- A plastic coil former has two pockets, each with a bare soldered joint at up to 13.2 V. This part closes one pocket's open side, insulates it from the steel floor that the former is set down on, and keeps a 1.2 mm lead from rising out of its slot.
- Datum: the former's axis and the flat plane of the pocket's rims. Angles run from the middle of the former's lead opening.
- Lands to fix to: one ring from 9.0 to 10.0 mm diameter, one from 15.5 to 16.5 mm.
- The pocket and its slot (centred at 90°) lie between the opening's edge at 65° and a partition 1.4 mm wide, centred on 180°. Cover neither opening nor partition.
- The other pocket is the mirror image. One shape should serve both.
- Steel floor: flat between 8.6 and 17.0 mm diameter, with corner radii beyond. The former can shift 0.15 mm sideways.
- Thickness up to 0.2 mm.
- Up to about 100 °C, later embedded in epoxy.
- 200,000 a year.

A thin insulator that must stick to two narrow rims suggests self-adhesive film. I take polyester of class 130, 0.1 mm thick, cut from the reel on a steel-rule die, which suits a flat shape in these numbers.

The piece is a ring sector from 9 to 16.6 mm diameter. It covers both lands and stays 0.2 mm inside the floor's corner radii on each edge, so it still lies flat when the former shifts by 0.15 mm.

It spans 105°, from the opening's edge at 65° to 170°. That covers the slot at 90°, so the film holds the lead down, and stops just short of the partition. The sector is symmetrical about its own middle, so the same piece fits either pocket with the adhesive toward the former. All four corners have a 0.5 mm radius, which leaves no sharp tip to lift before the epoxy is poured.

The model, in build123d:

```python
"""Outer tape. Self-adhesive film that shuts one pocket toward the steel floor, and keeps its lead in the slot.

Z is the former's axis. z = 0 is the face on the steel floor; the adhesive face, at z = 0.1, lies on the pocket's rims.
X runs through the film's middle, 117.5 degrees from the middle of the former's opening.
"""

from math import cos, radians, sin
from build123d import *

POT_D = 20
OUTER_TAPE_T = 0.1  # between the pocket's rims and the steel floor
OUTER_TAPE_ID = 9  # clear of the floor's corner radii
OUTER_TAPE_OD = 16.6
OUTER_TAPE_ARC = 105  # from the opening's edge to just short of the partition
OUTER_TAPE_CORNER = 0.5


def polar(radius, angle, z=0):
    return Vector(radius * cos(radians(angle)), radius * sin(radians(angle)), z)


with BuildPart() as tape:
    with BuildSketch() as outline:
        Circle(OUTER_TAPE_OD / 2)
        Circle(OUTER_TAPE_ID / 2, mode=Mode.SUBTRACT)
        Polygon((0, 0), polar(POT_D, -OUTER_TAPE_ARC / 2), polar(POT_D, OUTER_TAPE_ARC / 2), align=None, mode=Mode.INTERSECT)
        fillet(outline.vertices().filter_by(lambda corner: abs(corner.Y) > OUTER_TAPE_CORNER), OUTER_TAPE_CORNER)
    extrude(amount=OUTER_TAPE_T)

result = tape.part
```
